A fan wheel has to be fixed, removably and on centre, to the steel cup of an outer-rotor motor that sits inside it and turns at 3,230 rpm with 7.2 N·m; this part joins the two. The datum is the motor-side face of the wheel's back disc, which is 3 mm thick, has a 144 mm bore and six 6.6 mm holes on a 166 mm circle, and takes M6 x 12 screws from the inlet side over washers 12 mm across and 1.6 mm thick; the cup, 136 mm outside with a 3 mm wall, passes through the bore on the same axis and extends to both sides. Wheel and rotor are balanced together to G6.3 after assembly, and 3,000 sets a year are planned.

Centring decides this part. G6.3 at 338 rad/s allows the mass centre only 6.3 / 338 = 0.019 mm off the axis, while screws in 6.6 mm holes could let the wheel sit 0.3 mm off. A 143.96 mm spigot in the 144 mm bore limits that to 0.02 mm, which the final balancing can take up. The spigot is 2 mm high, so it stays inside the 3 mm disc, and has a 0.5 mm lead.

The ring is laser cut from S235, which welds to the cup. Its 136.2 mm bore slips over the cup with 0.1 mm all round. Face and spigot are turned after welding, because the heat pulls them out of true.

Outside the spigot it is 6 mm thick, one diameter of thread for M6, and the screws reach right through. The 186 mm outside backs the washers fully and leaves 7 mm beyond the threads. Torque puts only 7.2 / (6 x 0.083) = 14 N on each screw.

CAD program (CadQuery, mm):

```python
"""Rotor flange."""

import cadquery as cq

FLANGE_D, FLANGE_T, FLANGE_BORE, WHEEL_PCD, WHEEL_SCREWS = 186, 6, 136.2, 166, 6
DISC_BORE, SPIGOT_PLAY, SPIGOT_H, SPIGOT_LEAD = 144, 0.04, 2, 0.5

result = (
    cq.Workplane("XY")
    .circle((DISC_BORE - SPIGOT_PLAY) / 2)
    .extrude(-SPIGOT_H)
    .faces("<Z")
    .edges()
    .chamfer(SPIGOT_LEAD)
    .union(cq.Workplane("XY").circle(FLANGE_D / 2).extrude(FLANGE_T))
    .cut(
        cq.Workplane("XY", origin=(0, 0, -SPIGOT_H))
        .circle(FLANGE_BORE / 2)
        .polarArray(WHEEL_PCD / 2, 0, 360, WHEEL_SCREWS)
        .circle(6 / 2)
        .extrude(SPIGOT_H + FLANGE_T)
    )
)
```
